We need the first reduction gear behind a small toy motor: 4:1 from the motor, then the driving half of a 3:1 stage.

It turns on a fixed 2.0 mm steel pin and rests on a round seat 4.2 mm across, which is the datum. A fixed boss lies 4.57 mm above.

On one side, 10 mm from the pin, runs the motor's pinion: 8 teeth, module 0.5, 20 degrees, profile shift +0.4, present from 0.15 mm up past the boss. On the other side, also 10 mm away, is the next gear: 30 teeth, shift -0.4, from 2.4 to 4.3 mm up.

It runs at about 1,900 rpm in grease. A jam puts 1.3 mN m on the motor's pinion. Two go into each robot, 200,000 a year.

The ratios fix 32 teeth for the wheel and 10 for the pinion, and both centre distances come out at 10 mm. Ten teeth would be undercut at 20 degrees, so the pinion is shifted by +0.4 and the wheel by -0.4 to suit its own mate.

Both are one acetal moulding, which runs on steel without a bush. The wheel is 1.9 mm wide. The pinion above it is 2.4 mm long and reaches 4.3 mm, covering the next gear's full width and leaving 0.27 mm of end play.

In a jam the pinion passes 1.3 × 4 / 2.5 = 2.1 N. Over 1.9 mm of face that is about 7 MPa at the root, so there is ample margin.

The bore is 2.1 mm with a lead-in. The moulding gate sits in a dimple 0.5 mm deep, 2.9 mm from the centre, so its stub cannot rub on the seat.

The model, in FreeCAD:

```python
"""First cluster gear."""

import FreeCAD as App
import Part
from FreeCAD import Vector
import math

LEAD_IN = 0.3  # chamfer at the mouth of a small bore
PIN_BORE = 2.1
MODULE, SHIFT, BACKLASH = 0.5, 0.4, 0.1
STAGES = [(8, 32), (10, 30), (10, 26), (10, 26)]
GEAR_W = 1.9
GEAR_STEP = 2.25
GATE_R, GATE_D, GATE_SINK = 2.9, 1.6, 0.5  # a gear's gate lies in a dimple


def lean(height, angle):
    return abs(height) * math.tan(math.radians(angle))


def eased_bore(at, mouth, end, d):
    """A hole along z with a lead-in at its mouth."""
    r = d / 2
    lead_in = Part.makeCone(r + LEAD_IN, r, LEAD_IN, Vector(*at, mouth))
    bore = Part.makeCylinder(r, end - mouth - LEAD_IN, Vector(*at, mouth + LEAD_IN))
    return lead_in.fuse(bore)


def gate_dimple(z, r=GATE_R):
    """Sinks the gate's stub below a gear's running face."""
    return Part.makeCone(GATE_D / 2 + lean(GATE_SINK, 10), GATE_D / 2, GATE_SINK, Vector(r, 0, z))


def teeth(count, shift, backlash=BACKLASH):
    """An involute gear outline, 20 degrees, with a tooth on +x."""
    pitch, pressure = MODULE * count / 2, math.radians(20)
    base = pitch * math.cos(pressure)
    root = pitch - MODULE * (1.25 - shift)
    tip = pitch + MODULE * min(1 + shift, 1.15)

    def involute(a):
        return math.tan(a) - a

    def spread(r):
        half = (math.pi / 2 + 2 * shift * math.tan(pressure) - backlash / 2 / MODULE) / count
        return half + involute(pressure) - involute(math.acos(base / max(r, base)))

    def at(k, side, r):
        a = 2 * math.pi * (k % count) / count + side * spread(r)
        return Vector(r * math.cos(a), r * math.sin(a), 0)

    start, edges = max(root, base), []
    middle = (start + tip) / 2
    for k in range(count):
        if start > root:
            edges.append(Part.LineSegment(at(k, -1, root), at(k, -1, start)).toShape())
        edges.append(Part.Arc(at(k, -1, start), at(k, -1, middle), at(k, -1, tip)).toShape())
        edges.append(Part.LineSegment(at(k, -1, tip), at(k, 1, tip)).toShape())
        edges.append(Part.Arc(at(k, 1, tip), at(k, 1, middle), at(k, 1, start)).toShape())
        if start > root:
            edges.append(Part.LineSegment(at(k, 1, start), at(k, 1, root)).toShape())
        edges.append(Part.LineSegment(at(k, 1, root), at(k + 1, -1, root)).toShape())
    return Part.Face(Part.Wire(edges))


def toothing(count, shift, z0, z1, backlash=BACKLASH):
    face = teeth(count, shift, backlash).translated(Vector(0, 0, z0))
    return face.extrude(Vector(0, 0, z1 - z0))


wheel = STAGES[0][1]
pinion = STAGES[1][0]

part = toothing(wheel, -SHIFT, 0, GEAR_W)
part = part.fuse(toothing(pinion, SHIFT, GEAR_W, GEAR_STEP + GEAR_W + 0.15)).removeSplitter()
part = part.cut(eased_bore((0, 0), 0, 6, PIN_BORE)).cut(gate_dimple(0))

result = part.removeSplitter()
Part.show(result)
```
